This is the lower deck of a six-rotor drone. It ties six arms together and shares out the battery's current. 5,000 a year.

Datum: the plate's centre, with one arm along +x and the rest every 60 degrees.

- Arms: two M2.5 screws each, at (105, ±10) in the arm's own axes. Each arm pulls outward with 33 N.
- Landing gear below: M3 screws at (±51, ±29) and (±51, ±42). One leg frame can push up with 160 N.
- Electronics tray above: 2.2 mm screws at (±30.5, ±29).
- Battery below, 45 mm wide and lying along x: two straps, 20 x 1.2 mm, at x = ±18, pass round it and over the plate.
- Battery socket: 3.6 mm tails at (19, 60.55) and (19, 71.45); locating tabs, 0.5 x 0.9 mm in section, at (9.6, 56.55) and (9.6, 75.45).
- Current: 63 A steady and 90 A peak in all, to a pair of soldered leads at each arm.
- Dry outdoor use.

The plate has to be a structure and a conductor at once, so I make it as a circuit board: 1.6 mm FR4 with heavy copper on both faces, drilled and routed. No separate harness is needed.

Six lobes reach 112 mm from the centre and leave 5.5 mm beyond the arm screws' holes. Between the lobes the edge is cut back to 78 mm. That leaves about 2 mm outside the socket's outer tab slot. Radii of 22 mm join lobes and hollows, so that the arms' pull meets no sharp corner.

Arm holes are 2.9 mm. The gear's holes are ovals of 4.6 x 3.2 mm, long in y, which takes up the spread of a wide leg frame. Eight more ovals of this size lie at y = ±51 mm. Strap slots of 22 x 3 mm pass the 20 mm straps just outside the pack's sides. The socket's tails get 3.8 mm holes.

CAD program (CadQuery, mm):

```python
"""Power plate."""

import math
import cadquery as cq

ARMS = 6
SECTOR = 360 / ARMS
PLATE_T = 1.6
LEG_HOLES = ((105, 10), (105, -10))
FRAME_SCREW_CLEAR = 2.9
LOBE_X, LOBE_CORNER, HOLLOW_FILLET = 112, 1.5, 22
POWER_LOBE = dict(half=15, heel=18.5, hollow=78)
GEAR_X, GEAR_HOLES, SPARE_HOLES, OVAL = 51, (29, 42), (17, 42), (4.6, 3.2)
BATTERY = (140, 45, 28)
STRAP_X = 18
STRAP_T = 1.2
BATTERY_SLOT = (22, 3)
POST_AT = (30.5, 29)
POST_CLEAR = 2.4
SOCKET_AT = (19, 66)                # XT90PW-M under the plate's rear edge: between its two tails
XT90_PITCH = 10.9
XT90_HOLE = 3.8
XT90_TAB_AT = (9.45, 9.4)
XT90_TAB_SLOT = (1.4, 0.6)


def polar(radius, angle):
    return radius * math.cos(math.radians(angle)), radius * math.sin(math.radians(angle))


def turned(point, angle):
    x, y = polar(1, angle)
    return point[0] * x - point[1] * y, point[0] * y + point[1] * x


def four(x, y):
    return [(x, y), (-x, y), (-x, -y), (x, -y)]


def from_axis(edge):
    return math.hypot(edge.Center().x, edge.Center().y)


def plate_blank(half, heel, hollow):
    heel_x = (hollow - heel * math.sin(math.radians(SECTOR / 2))) / math.cos(math.radians(SECTOR / 2))
    lobe = [(heel_x, -heel), (LOBE_X, -half), (LOBE_X, half), (heel_x, heel)]
    return (
        cq.Workplane("XY")
        .polyline([turned(p, k * SECTOR) for k in range(ARMS) for p in lobe])
        .close()
        .extrude(PLATE_T)
        .edges("|Z").filter(lambda e: from_axis(e) < LOBE_X).fillet(HOLLOW_FILLET)
        .edges("|Z").filter(lambda e: from_axis(e) > LOBE_X).fillet(LOBE_CORNER)
    )


def round_frame(holes):
    return [turned(hole, k * SECTOR) for k in range(ARMS) for hole in holes]


def gear_holes():
    """The power plate's eight oval holes for the gear."""
    return [p for at in GEAR_HOLES for p in four(GEAR_X, at)]


def spare_holes():
    """Eight spare oval holes at nose and tail."""
    return [p for at in SPARE_HOLES for p in four(at, GEAR_X)]


def socket_tails():
    return [(SOCKET_AT[0], SOCKET_AT[1] + side * XT90_PITCH / 2) for side in (1, -1)]


def socket_tabs():
    return [(SOCKET_AT[0] - XT90_TAB_AT[1], SOCKET_AT[1] + side * XT90_TAB_AT[0]) for side in (1, -1)]


# for the battery's straps
strap_slots = (
    cq.Workplane("XY")
    .pushPoints(four(STRAP_X, (BATTERY[1] + STRAP_T) / 2))
    .rect(*BATTERY_SLOT)
    .extrude(PLATE_T)
    .edges("|Z").fillet(1)
)

plate = (
    plate_blank(**POWER_LOBE)
    .cut(strap_slots)
    .faces(">Z").workplane(origin=(0, 0, 0))
    .pushPoints(gear_holes()).slot2D(*OVAL, 90).cutThruAll()
    .pushPoints(spare_holes()).slot2D(*OVAL).cutThruAll()
    .pushPoints(socket_tabs()).slot2D(*XT90_TAB_SLOT).cutThruAll()
    .pushPoints(round_frame(LEG_HOLES)).hole(FRAME_SCREW_CLEAR)
    .pushPoints(four(*POST_AT)).hole(POST_CLEAR)
    .pushPoints(socket_tails()).hole(XT90_HOLE)
)

result = plate
```
